A Mars probe's stand is built on a routed laminate plate, 19 mm thick, and its launch brackets have to be fixed on top of it. We need the anchor that each M3 bracket screw goes into. It sits in a solid boss, 11 mm across, which may be bored to suit, and a thin skin is bonded over the underside later. The bracket above has a round recess over each screw, 6 mm across and 1 mm deep, meant for taking side load. The longest screw reaches 8.5 mm below the plate's top face. At launch each anchor sees up to 160 N, as a pull or sideways, and on Mars it gets down to -100 C. We use 16 a year.

A thread cut in laminate wears each time the screw comes out, so the screw goes into 7075 aluminium, turned from bar. The insert is bonded in from below. Its 8.9 mm flange, 1.5 mm thick, bears on the laminate when the screw pulls: 160 N on 34 mm² is 4.7 MPa, even if the adhesive has let go. The 5.9 mm shank leaves 0.1 mm for the bond in a 6 mm hole.

At 20 mm it is 1 mm longer than the plate. The end that stands out enters the bracket's recess and takes the side load at about 34 MPa, so the screw isn't sheared in its clearance hole. The M3 thread is 11 mm deep from the top, against 9.5 mm that the longest screw needs, and the hole stays blind.

CAD program (build123d, mm):

```python
"""Pilot insert. Stands up into the bracket, and takes its side load; z = 0 is the plate's underside, 19 below its top face."""

from build123d import *

PITCH = {2: 0.4, 2.5: 0.45, 3: 0.5, 4: 0.7, 5: 0.8, 6: 1.0}  # ISO 261 coarse
RUN_OUT = 3  # pitches of drilled hole under a blind thread
BOND = 0.1  # play of a bonded seat
LEAD_IN = 0.4
FRAME_BOTTOM, FRAME_TOP, SKIN_T = 31, 51, 1
FRAME_H = FRAME_TOP - FRAME_BOTTOM - SKIN_T
SCREW_INSERT = (3, 6, 9)
INSERT_FLANGE = 1.5
INSERT_PILOT = 1
INSERT_TAP = 11
HANGING = (Align.CENTER, Align.CENTER, Align.MAX)


def outline(points, radius=0.0, plane=Plane.XY):
    """A polygon with rounded corners."""
    with BuildSketch(plane) as sketch:
        with BuildLine():
            Polyline(*points, close=True)
        make_face()
        if radius:
            fillet(sketch.vertices(), radius)
    return sketch.sketch


def half_section(points):
    """The (radius, z) outline of a turned piece."""
    return outline(points, plane=Plane.XZ)


def hole(d, depth):
    """A hole that runs down from each current location."""
    Cylinder(d / 2, depth, align=HANGING, mode=Mode.SUBTRACT)


def tapped_hole(size, depth):
    """A blind thread with its drilled run-out."""
    hole(size, depth)
    hole(size - PITCH[size], depth + RUN_OUT * PITCH[size])


kind = SCREW_INSERT
length = FRAME_H + INSERT_PILOT
depth = INSERT_TAP

size, seat, flange = kind
r, rim = (seat - BOND) / 2, (flange - BOND) / 2
with BuildPart() as insert:
    revolve(half_section([(0, 0), (rim, 0), (rim, INSERT_FLANGE), (r, INSERT_FLANGE), (r, length - LEAD_IN / 2), (r - LEAD_IN / 2, length), (0, length)]), Axis.Z)
    with Locations((0, 0, length)):
        tapped_hole(size, depth or length)

result = insert.part
```
